Closes the left hip drive toward the wearer. Datum: hip axis and a plane P; depths are positive away from the wearer, in mm.

- Arm: 25 wide, outer face at −0.5; it runs 45° down and forward from (−34, 105) (forward, up) for 101.
- Arm's post: 14 wide, centres (8.4, 62.6) and (27.5, 43.5), passes through.
- Crank: 22 wide, depth 8.5 to 13.5, leaves the pod and swings from 35° back to 125° forward.
- Plate's posts, 8 wide, end at 5.5: M3 at (−44.3, −33.7), (−46, 54), and (52.4, 61.1), the last a block 20 long.
- Sensor board: depth 3.9 to 5.5, 14 wide up from the axis, 34 × 10 head at 32.5 up. Its plug, 8.2 wide and 17 to 23.5 up, reaches toward the wearer to −0.9; the lead runs up from it, then to the rear.
- Outer shell: seam at 14.5, outline 134 × 135.
- A hip leans on a 50 mm pad at the axis: 100 N.
- IP22. Yearly need: 120.

The cover has to be stiff enough to stay off a moving crank, yet thin. I sinter it in PA12 with a 1.6 mm skin and paint it.

Ribs 1.2 mm thick run in three directions at 20 mm pitch. They stand 9.4 mm high and stop 2.5 mm short of the crank. They carry the hip's 100 N to three bosses, each with a 1 mm recess that centres on a post of the plate. The axis lies 7 mm outside the triangle of the three, so two of them take the push, and the screw of the upper rear one holds the cover down with about 11 N. The ribs are cut away round the sensor board, so the cover doesn't load it.

A 5 mm deep trough, 26.4 mm wide, takes the arm and lets it lie close to the body. The slot for the crank runs round the lower edge, from 21 mm below the axis at the rear to 62 mm above it in front. Along the top and rear flank a lip laps 3 mm behind the seam against rain.

The slot leaves the lower corner unsupported. The edge there lies 2 mm off the crank, nearer than the ribs. How far it gives under a push has to be tested.

CAD program (build123d, mm):

```python
"""Left pod cover. Origin on the hip axis in plane P, y up, z away from the wearer.
It is drawn for the right side with x forward, then mirrored: in the result forward is -x."""

import functools
import math
from build123d import *

ARM_RISE = 105
FLEXION, EXTENSION, OVERTRAVEL = 120, 30, 5
WALL, SEAM = 1.6, 0.3  # of all covers
LIP_T, LIP_LAP = 1.2, 3  # of the lips behind their seams
CLEAR = {2.5: 2.9, 3: 3.4, 4: 4.5, 5: 5.5}
ARM_H = 25
ARM_DIP = 45
ARM_KNEE = -34
ARM_DIP_L = 97
ARM_PLUG_L = 4
ARM_BOLTS_AT = (60, 87)
ARM_CABLE_AT = sum(ARM_BOLTS_AT) / 2
POD_TOP, POD_BOTTOM, POD_HALF, POD_SIDE_R = 74, -61, 67, 640
POD_INNER, POD_T, POD_SPLIT = -5, 67, 14.5
POD_CORNER, POD_OUTER_EDGE, POD_INNER_EDGE, POD_TOP_EDGE = 20, 16, 9, 7
POD_LINE = (0.6, 0.4)  # the seam line at the foot of the top's chamfer: width and depth
SLOT_W, SLOT_REAR, SLOT_FRONT = 8, -21, 62
CAP_HALF = 58
COVER_RIB_T, COVER_RIB_TOP, COVER_RIB_PITCH, COVER_POCKET = 1.2, 6, 20, 2
RAIL_Y = 32.5
SENSOR_HEAD = (34, 10)
POST_D = 8
POST_Z = 5.5
ARM_POST_D = 14
BUMPER_D = 12
BUMPER_REACH = 53
STOP_REACH, STOP_PAD_T = (66, 78), 5  # the front stop's block, along the crank; the rubber between the two
CRANK_W = 22
SENSOR_SOCKET = (0, 21, 0)


def polar(r, degrees):
    return r * math.cos(math.radians(degrees)), r * math.sin(math.radians(degrees))


def oblong(x0, x1, y0, y1, radius=0):
    with BuildSketch(mode=Mode.PRIVATE) as outline:
        with Locations(((x0 + x1) / 2, (y0 + y1) / 2)):
            if 2 * radius >= min(x1 - x0, y1 - y0):
                SlotOverall(max(x1 - x0, y1 - y0), min(x1 - x0, y1 - y0), rotation=90 * (y1 - y0 > x1 - x0))
            elif radius:
                RectangleRounded(x1 - x0, y1 - y0, radius)
            else:
                Rectangle(x1 - x0, y1 - y0)
    return outline.sketch


def block(xs, ys, zs):
    return Solid.make_box(*(abs(b - a) for a, b in (xs, ys, zs)), Plane((min(xs), min(ys), min(zs))))


def prism(outline, plane, start, end):
    """The outline, laid on the plane and drawn from start to end along its normal."""
    return Part([Solid.extrude(plane.offset(start) * face, plane.z_dir * (end - start)) for face in outline.faces()])


def rod(plane, u, v, d, start, end):
    return Solid.make_cylinder(d / 2, end - start, Plane(plane.from_local_coords((u, v, start)), x_dir=plane.x_dir, z_dir=plane.z_dir))


def on_dip(s):
    """The point of the arm's last run, s from the knee, in the pod's x and y."""
    return ARM_KNEE + polar(s, -ARM_DIP)[0], ARM_RISE + polar(s, -ARM_DIP)[1]


def stop_place(angle, side, reach, gap):
    """The middle of a post that stands gap off the crank's flank when the leg is angle forward of hanging."""
    along, off = polar(reach, angle - 90), polar((CRANK_W + POST_D) / 2 + gap, angle - 90 + side * 90)
    return round(along[0] + off[0], 1), round(along[1] + off[1], 1)


BUMPER_AT = stop_place(-EXTENSION - OVERTRAVEL, -1, BUMPER_REACH, (BUMPER_D - POST_D) / 2)
STOP_L, STOP_TURN = STOP_REACH[1] - STOP_REACH[0], FLEXION + OVERTRAVEL - 90
STOP_AT = Location(stop_place(FLEXION + OVERTRAVEL, 1, STOP_REACH[1], STOP_PAD_T), STOP_TURN) * Pos(-STOP_L / 2, 0)  # the middle of the front stop's block
POD_SCREWS, POD_SCREW_SEAT = [BUMPER_AT, (-46, 54), tuple((STOP_AT * Pos(STOP_L / 2, 0)).position)[:2]], 3.5


def post_outlines(grow=0):
    """The plate's two round posts, and the front stop's block."""
    r = POST_D / 2 + grow
    with BuildSketch(mode=Mode.PRIVATE) as posts:
        with Locations(*POD_SCREWS[:-1]):
            Circle(r)
        with Locations(STOP_AT):
            SlotCenterToCenter(STOP_L, 2 * r)
    return posts.sketch


def arm_post_outline(grow=0):
    with BuildSketch(mode=Mode.PRIVATE) as outline:
        with Locations(on_dip(ARM_CABLE_AT)):
            SlotCenterToCenter(ARM_BOLTS_AT[1] - ARM_BOLTS_AT[0], ARM_POST_D + 2 * grow, rotation=-ARM_DIP)
    return outline.sketch


@functools.cache
def pod_skin(inset=0):
    with BuildPart(mode=Mode.PRIVATE) as skin:
        with BuildSketch(Plane.XY.offset(POD_INNER + inset)) as side:
            add(oblong(-2 * POD_HALF, 2 * POD_HALF, POD_BOTTOM + inset, POD_TOP - inset))
            for s in (-1, 1):  # the flanks sweep in toward the bottom
                with Locations(Location((s * (POD_HALF - POD_SIDE_R), POD_TOP), 90)):
                    Circle(POD_SIDE_R - inset, mode=Mode.INTERSECT)
            fillet(side.vertices().group_by(Axis.Y)[0], POD_CORNER - inset)
        extrude(amount=POD_T - POD_INNER - 2 * inset)
        rim = lambda level: skin.edges().group_by(Axis.Z)[level].sort_by(Axis.Y)[:-1]
        fillet(rim(-1), POD_OUTER_EDGE - inset)
        fillet(rim(0), POD_INNER_EDGE - inset)
        chamfer(skin.faces().sort_by(Axis.Y)[-1].edges(), POD_TOP_EDGE - 0.6 * inset)
    return skin.part


@functools.cache
def pod_line():
    width, deep = POD_LINE
    foot = POD_TOP - POD_TOP_EDGE - 0.5
    return block((-100, 100), (foot - width, foot), (POD_INNER + POD_INNER_EDGE, 100)) - pod_skin(deep)


@functools.cache
def make_right_pod_cover():
    """The half toward the wearer, with the crank's slot and a trough for the arm."""
    def trough(grow):
        half = ARM_H / 2 + 0.7 + grow
        return prism(Location(on_dip(0), -ARM_DIP) * oblong(0, ARM_DIP_L + ARM_PLUG_L + 0.7 + grow, -half, half, 3 + grow), Plane.XY, POD_INNER - 1, grow)

    with BuildPart(mode=Mode.PRIVATE) as ribs:  # they take the hip's load to the plate's posts, and stay clear of the sensor board and its lead
        with BuildSketch(Plane.XY.offset(POD_INNER)):
            with PolarLocations(0, 3):
                with GridLocations(COVER_RIB_PITCH, 1, 8, 1):
                    Rectangle(COVER_RIB_T, 4 * POD_HALF)
        extrude(amount=COVER_RIB_TOP - POD_INNER)
        add(pod_skin(WALL / 2), mode=Mode.INTERSECT)
        lane, head = (COVER_RIB_PITCH - COVER_RIB_T) / 2, SENSOR_HEAD[0] / 2 + COVER_POCKET
        add([block((-lane, lane), (-lane, RAIL_Y), (0, POD_SPLIT)), block((-lane - COVER_RIB_PITCH, head), (RAIL_Y - 7, RAIL_Y + 21), (0, POD_SPLIT)),
             block((-lane, lane), (SENSOR_SOCKET[1] - 7, RAIL_Y + 21), (POD_INNER, POD_SPLIT)), prism(arm_post_outline(2), Plane.XY, 0, POD_SPLIT)], mode=Mode.SUBTRACT)
    with BuildPart(mode=Mode.PRIVATE) as lip:  # behind the seam, along the top and down the rear flank
        band = lambda top: [block((4 - CAP_HALF, CAP_HALF - 4), (POD_TOP - 8, POD_TOP), (POD_SPLIT - 3, top)), block((-100, 0), (SLOT_REAR + 3, POD_TOP - 7), (POD_SPLIT - 3, top))]
        add([piece & pod_skin(WALL + SEAM) for piece in band(POD_SPLIT + LIP_LAP)] + [piece & pod_skin(WALL / 2) for piece in band(POD_SPLIT - SEAM)])
        add(pod_skin(WALL + SEAM + LIP_T), mode=Mode.SUBTRACT)
    with BuildPart() as cover:
        add(pod_skin())
        add([pod_skin(WALL) - trough(WALL), pod_line()], mode=Mode.SUBTRACT)
        split(bisect_by=Plane.XY.offset(POD_SPLIT - SEAM), keep=Keep.BOTTOM)
        slot_z = (POD_SPLIT - SLOT_W, POD_SPLIT + 3)
        add(prism(oblong(-100, SLOT_REAR, *slot_z, 2.5), Plane.YZ, -100, 0), mode=Mode.SUBTRACT)
        add(prism(oblong(-100, SLOT_FRONT, *slot_z, 2.5), Plane.YZ, 0, 100), mode=Mode.SUBTRACT)
        add([ribs.part, lip.part])
        add([prism(boss, Plane.XY, POD_INNER + 1, POST_Z + 1) & pod_skin(WALL / 2) for boss in post_outlines(1.5).faces()])  # each boss is centred on a post of the plate
        add(prism(post_outlines(SEAM), Plane.XY, POST_Z, POST_Z + 2), mode=Mode.SUBTRACT)
        for x, y in POD_SCREWS:
            add([rod(Plane.XY, x, y, CLEAR[3], 0, POST_Z), rod(Plane.XY, x, y, 6.4, POD_INNER - 1, POD_SCREW_SEAT)], mode=Mode.SUBTRACT)
        add([trough(0), prism(arm_post_outline(0.4), Plane.XY, -1, POD_SPLIT)], mode=Mode.SUBTRACT)
    return cover.part


shape = make_right_pod_cover()
about = Plane.YZ

with BuildPart() as other:
    add(shape.mirror(about))

result = other.part
```
